A field robot's lower frame has a cross rail that butts against the inner face of a side rail at a right angle, and this part ties the two together from below. Both rails are 30 mm square, their undersides are level, and each has an 8.2 mm wide nut slot along the middle of its underside. Take the crossing of the two centre lines as datum: the side rail runs through it both ways, and the cross rail begins 15 mm inward of it. The part must hold the corner square under 200 N at the joint, in any direction in the plane of the rails, the robot's whole side load on a 15° slope. It works outdoors in dust and rain, nothing may stand out past the side rail's outer face, and 40 are needed a year.

The joint must not turn, so each rail needs two screws, well apart. I place them at 0 and 40 mm along the side rail, and at 30 and 55 mm along the cross rail. A 200 N push along the side rail loads the cross rail's worse screw with 100 + 200 × 27.5 / 25 = 320 N, which an M6 holds by friction.

A flat plate does this without a bend. It is laser-cut from 4 mm 5052 aluminium, which stands weather without a coating, and tumbled to take off the burrs. The 6.6 mm holes let the fitter square the rails before tightening.

The plate keeps to the rails' 30 mm width at its ends and is flush with the side rail's outer face. A sloping edge joins the two arms across the inner corner, so the plate is deepest where the joint tries to fold. It leaves 12 mm from the last hole's centre to the end of each arm.

The part in build123d (millimetres):

```python
"""Tie plate. The rails' centre lines cross at x = -137, y = 340; the side rail runs along x, the cross rail toward -y."""

from build123d import *

CLEAR = {3: 3.4, 4: 4.5, 5: 5.5, 6: 6.6, 8: 9}  # clearance holes, ISO 273 medium
PLATE_T = 4
BIG = 30
HALF = BIG / 2
SIDE_Y = 340
BAY_Y = SIDE_Y - HALF
MIDDLE_X = -137
TIE_SCREWS = [(MIDDLE_X, BAY_Y - 15), (MIDDLE_X, BAY_Y - 40), (MIDDLE_X, SIDE_Y), (MIDDLE_X - 40, SIDE_Y)]
Z = Vector(0, 0, 1)


def outline(corners):
    """A sketch through corners (x, y) or (x, y, radius)."""
    points = [c[:2] for c in corners]
    clockwise = sum(a[0] * b[1] - a[1] * b[0] for a, b in zip(points, points[1:] + points[:1])) < 0
    with BuildSketch(mode=Mode.PRIVATE) as shape:
        Polygon(*(points[::-1] if clockwise else points), align=None)
        for x, y, radius in (c for c in corners if len(c) == 3):
            fillet(shape.vertices().sort_by_distance((x, y, 0))[0], radius)
    return shape.sketch


def plate(corners, thickness, holes):
    """Flat sheet on z = 0; holes is {diameter: centres}."""
    with BuildPart(mode=Mode.PRIVATE) as sheet:
        extrude(outline(corners), amount=thickness, dir=Z)
        for d, centres in holes.items():
            with Locations(*centres):
                Hole(d / 2)
    return sheet.part


back, front, out = MIDDLE_X + HALF, MIDDLE_X - 52, SIDE_Y + HALF

result = plate([(back, out, 3), (front, out, 3), (front, BAY_Y, 3), (back - BIG, BAY_Y - 52, 3), (back, BAY_Y - 52, 3)], PLATE_T, {CLEAR[6]: TIE_SCREWS})
```
